This part joins a hydraulic jack's rod to the cross pin of a universal joint. We need 72 a year.

Measured from the pin's axis:

- Pin: 60 mm, in two taper roller bearings 60 × 95 × 23 with their cups back to back, each closed by a 75 × 95 × 10 seal.
- Fork round the pin: 88 mm gap. Its floor is flat, 74 mm from the pin and 62 mm to each side.
- The leg swings until it is 60° from the fork's shaft.
- Rod: end face at 283.4 mm, 58 mm across, tapped M36 × 2, 54 mm deep.
- A ball bearing 50 × 72 × 12 sits beside the rod's end and carries a light plate. The plate's lip, with a 67 mm hole, reaches 3 mm past the bearing toward the pin. The bearing must take no thrust.
- Load: 65.5 kN push, 33 kN pull, reversing.

Reversing load and a screwed joint call for 42CrMo4. The piece is turned and threaded from bar, its journal is ground, and the eye is then milled and bored.

The eye starts as a 140 mm ball, which clears the fork's floor by 4 mm at any angle. Flats 82 mm apart leave 3 mm to each cheek of the fork. A 14 mm rib between the two bores backs the bearing cups.

At 60° the edge of the fork's floor comes within 33 mm of the leg's axis. The 70 mm shank would touch it, so there is a 62 mm waist, which clears by 2 mm. Push stresses it to 65,500 / 3,019 = 22 MPa.

The journal is 12.2 mm long for the 12 mm bearing. Its end face therefore seats hard on the rod, and the thrust goes past the ball bearing.

The part in CadQuery (millimetres):

```python
"""Rod eye."""

from math import cos, radians, sin
import cadquery as cq


def polar(r, angle, z=0):
    return cq.Vector(r * cos(radians(angle)), r * sin(radians(angle)), z)


LOWER_RADIUS, LOWER_HEIGHT = 2500, 350
UPPER_RADIUS, UPPER_HEIGHT = 2050, 2910
PAIR = 120  # each joint from the middle of its pair
JACK_LENGTH = (cq.Vector(LOWER_RADIUS, PAIR, LOWER_HEIGHT) - polar(UPPER_RADIUS, 60, UPPER_HEIGHT) - polar(PAIR, -30)).Length
PIN_BEARING = (60, 95, 23, 17.5)  # ISO 355, 32012
SWIVEL_BEARING = (50, 72, 12)  # ISO 15, 61910
SEAT_UNDER = 0.03
PIN_SEAT = PIN_BEARING[1] - SEAT_UNDER
LEAD_IN = 1
EYE_BALL = 70
EYE_HALF = 41
EYE_RIB = 7
EYE_RIB_D = 85
EYE_FLAT_END = 100
EYE_CONE = 35

ROD_END = 3030
EYE_STUD = 36
EYE_STUD_LENGTH = 50
ROD_PLATE_Z = ROD_END + 0.2
EYE_SEAT = round(JACK_LENGTH - ROD_END, 2)  # z runs down the leg from the upper joint
EYE_SHOULDER, JOURNAL_D, SHANK_D = round(JACK_LENGTH - ROD_PLATE_Z - SWIVEL_BEARING[2], 2), SWIVEL_BEARING[0] + 0.01, 70
WAIST_D, WAIST_END, WAIST_RISE = 62, 124, 20  # the waist lets the leg swing until it is 60 degrees from the fork's shaft
EYE_END = EYE_SEAT + EYE_STUD_LENGTH


def turned_eye():
    """A ball, the cone of this half angle that runs from it down to a neck, and the shank, journal and stud."""
    c, s = cos(radians(EYE_CONE)), sin(radians(EYE_CONE))
    shank, journal, stud = SHANK_D / 2, JOURNAL_D / 2, EYE_STUD / 2
    return (
        cq.Workplane("XZ")
        .moveTo(0, -EYE_BALL)
        .threePointArc((EYE_BALL, 0), (EYE_BALL * c, EYE_BALL * s))
        .lineTo(WAIST_D / 2, (EYE_BALL - WAIST_D / 2 * c) / s)
        .lineTo(WAIST_D / 2, WAIST_END)
        .lineTo(shank, WAIST_END + WAIST_RISE)
        .lineTo(shank, EYE_SHOULDER - 6 - 1)
        .lineTo(shank - 1, EYE_SHOULDER - 6)
        .lineTo(56 / 2, EYE_SHOULDER - 6)
        .lineTo(56 / 2, EYE_SHOULDER)
        .lineTo(journal, EYE_SHOULDER)
        .lineTo(journal, EYE_SEAT - 0.5)
        .lineTo(journal - 0.5, EYE_SEAT)
        .lineTo(33 / 2, EYE_SEAT)
        .lineTo(33 / 2, EYE_SEAT + 5)
        .lineTo(stud, EYE_SEAT + 5)
        .lineTo(stud, EYE_END - 2)
        .lineTo(stud - 2, EYE_END)
        .lineTo(0, EYE_END)
        .close()
        .revolve(360, (0, 0), (0, 1))
    )


def eye_bore():
    """The two bearing seats of a jack's eye, about x, with the rib between them and their chamfered mouths."""
    seat, rib = PIN_SEAT / 2, EYE_RIB_D / 2
    return (
        cq.Workplane("XY")
        .polyline([
            (-EYE_HALF, 0),
            (-EYE_HALF, seat + LEAD_IN),
            (-EYE_HALF + LEAD_IN, seat),
            (-EYE_RIB, seat),
            (-EYE_RIB, rib),
            (EYE_RIB, rib),
            (EYE_RIB, seat),
            (EYE_HALF - LEAD_IN, seat),
            (EYE_HALF, seat + LEAD_IN),
            (EYE_HALF, 0),
        ])
        .close()
        .revolve(360, (0, 0), (1, 0))
    )


flats = (
    cq.Workplane("XY")
    .pushPoints([(s * (EYE_HALF + EYE_BALL / 2), 0) for s in (1, -1)])
    .box(EYE_BALL, 2 * EYE_BALL, 2 * EYE_FLAT_END)
)

eye = turned_eye().cut(flats).cut(eye_bore())

result = eye
```
